Both ends of a pool robot's tray carry the same coloured trim piece on a sunk panel, in sun, chlorinated water and light knocks, and 100,000 are needed a year. Measured from the tray's lower edge and its middle, the panel is a convex arc of 121 mm radius that leans inward by 4° toward the bottom, is clear for 65 mm to each side and up to a height of 42.5 mm, and has two 3.7 mm holes through its 3.5 mm wall, 36 mm to each side and 35 mm up, parallel to the robot's travel. At one end a wheel notch 51 mm wide reaches 21.1 mm up in the middle, and the tray's rim, which should take the knocks, overhangs the panel by 5.9 mm at the holes.

One shape has to suit both ends, so the end with the wheel notch sets it. The lower edge is an arc that passes 0.6 mm above the notch and rises to the sides, which gives a smile about 103 mm wide and 21 mm high. It ends just under the panel's top.

I mould it in ASA, which keeps its colour in the sun. The back follows the panel's arc and lean with a 0.05 mm gap, and the parting line follows that back. The body is about 2.5 mm thick and stays behind the rim, so the rim meets a wall first.

Two 3.6 mm pegs locate it. They are parallel to the holes and not square to the curved panel, so it goes on in one straight push; the play, 0.1 mm at their roots and 0.3 mm at their tips, leaves room for glue. The front edges are rounded by 1.2 mm. Four grooves, 0.7 mm deep, decorate the face.

Solid pegs would be thicker than the body and leave sink marks in the coloured face, so each is cored from its tip to the body's back with a 1.8 mm hole. That leaves a wall of 0.8 mm at the tip and 0.95 mm at the root. Straight sides would drag in the mould, so the pegs, their cores, the outer edge and the grooves have 1° of draft: the pegs narrow toward their tips, the outer edge narrows toward the face, and the grooves widen toward it.

CAD program (FreeCAD, mm):

```python
"""Nose insert, in its place at the robot's nose: x across, y from the tray's middle with the nose at -y, z up from the pool floor, which lies 11 below the tray's lower edge."""

import math
import FreeCAD as App
import Part
from FreeCAD import Vector

SIDES = (1, -1)
RIM_HALF_Y, RIM_END_R = 165, 127
TRAY_Z = 11
RIM_Z = 62
PANEL_FOOT = 8.4
PANEL_HEAD = 5.4
PANEL_TOP_Z = 53.5
PEG_D = 3.6
PEG_CORE_D = 1.8
DRAFT = 1
INSERT_HALF, INSERT_TOP_Z, INSERT_LOW_Z, INSERT_T = 55, 53.4, 32.5, 2.5
INSERT_CORNER_R = 2
INSERT_PEG_X = 36
INSERT_PEG_Z = 46
GROOVE_L, GROOVE_W, GROOVE_Z, GROOVE_PITCH, GROOVES = 47, 1.1, 45.5, 2.8, 4


def narrowing(length):
    return length * math.tan(math.radians(DRAFT))


def rod(start, way, d, length):
    """A peg or its core, which has its diameter at the start and narrows by the draft."""
    return Part.makeCone(d / 2, d / 2 - narrowing(length), length, Vector(*start), Vector(*way))


def panel_inset(z):
    return PANEL_FOOT + (PANEL_HEAD - PANEL_FOOT) * (z - TRAY_Z) / (PANEL_TOP_Z - TRAY_Z)


def panel_skin(proud):
    """The panel's round nose end, as a full cone."""
    foot_r, rim_r = (RIM_END_R - panel_inset(z) + proud for z in (TRAY_Z, RIM_Z))
    return Part.makeCone(foot_r, rim_r, RIM_Z - TRAY_Z, Vector(0, RIM_END_R - RIM_HALF_Y, TRAY_Z))


def wire(*curves):
    return Part.Wire([curve.toShape() for curve in curves])


def slot(y, z, grow=0):
    """A groove's outline, upright at y."""
    r = GROOVE_W / 2 + grow
    x = (GROOVE_L - GROOVE_W) / 2
    return wire(
        Part.LineSegment(Vector(-x, y, z + r), Vector(x, y, z + r)),
        Part.Arc(Vector(x, y, z + r), Vector(x + r, y, z), Vector(x, y, z - r)),
        Part.LineSegment(Vector(x, y, z - r), Vector(-x, y, z - r)),
        Part.Arc(Vector(-x, y, z - r), Vector(-x - r, y, z), Vector(-x, y, z + r)),
    )


def smile(y, inset=0):
    """The piece's outline with its rounded corners, upright at y."""
    drop = INSERT_TOP_Z - INSERT_LOW_Z
    radius = (INSERT_HALF**2 + drop**2) / (2 * drop)
    centre = Vector(0, y, INSERT_LOW_Z + radius)
    corner_z = INSERT_TOP_Z - INSERT_CORNER_R
    corner_x = math.sqrt((radius - INSERT_CORNER_R) ** 2 - (centre.z - corner_z) ** 2)
    corner = Vector(corner_x, y, corner_z)
    up = Vector(0, 0, 1)
    out = (corner - centre).normalize()
    between = (up + out).normalize()
    a, b, c = (corner + v * (INSERT_CORNER_R - inset) for v in (up, between, out))
    left_a, left_b, left_c = (Vector(-p.x, p.y, p.z) for p in (a, b, c))
    return wire(
        Part.LineSegment(left_a, a),
        Part.Arc(a, b, c),
        Part.Arc(c, Vector(0, y, INSERT_LOW_Z + inset), left_c),
        Part.Arc(left_c, left_b, left_a),
    )


def make_nose_insert():
    # Grooves start just behind their floors; they widen toward the face
    grooves = []
    for i in range(GROOVES):
        z = GROOVE_Z + (i - (GROOVES - 1) / 2) * GROOVE_PITCH
        groove = Part.makeLoft([slot(-158, z), slot(-178, z, narrowing(20))], True, True)
        grooves.append(groove.cut(panel_skin(INSERT_T - 0.7)))

    # The outline starts just behind the piece's ends and narrows toward the face
    piece = Part.makeLoft([smile(-147), smile(-177, narrowing(30))], True, True)
    piece = piece.common(panel_skin(INSERT_T)).Solids[0]
    face_edges = [e for e in piece.Edges if all(v.Y < -148 for v in e.Vertexes)]
    piece = piece.makeFillet(1.2, face_edges)
    piece = piece.cut(panel_skin(0.05))
    piece = piece.cut(grooves)
    piece = piece.fuse([rod((s * INSERT_PEG_X, -154.8, INSERT_PEG_Z), (0, 1, 0), PEG_D, 5.5) for s in SIDES]).removeSplitter()
    # Cores from the pegs' tips to the body's back, against sink marks in the face
    return piece.cut([rod((s * INSERT_PEG_X, -149.3, INSERT_PEG_Z), (0, -1, 0), PEG_CORE_D, 4.3) for s in SIDES])


result = make_nose_insert()
Part.show(result)
```
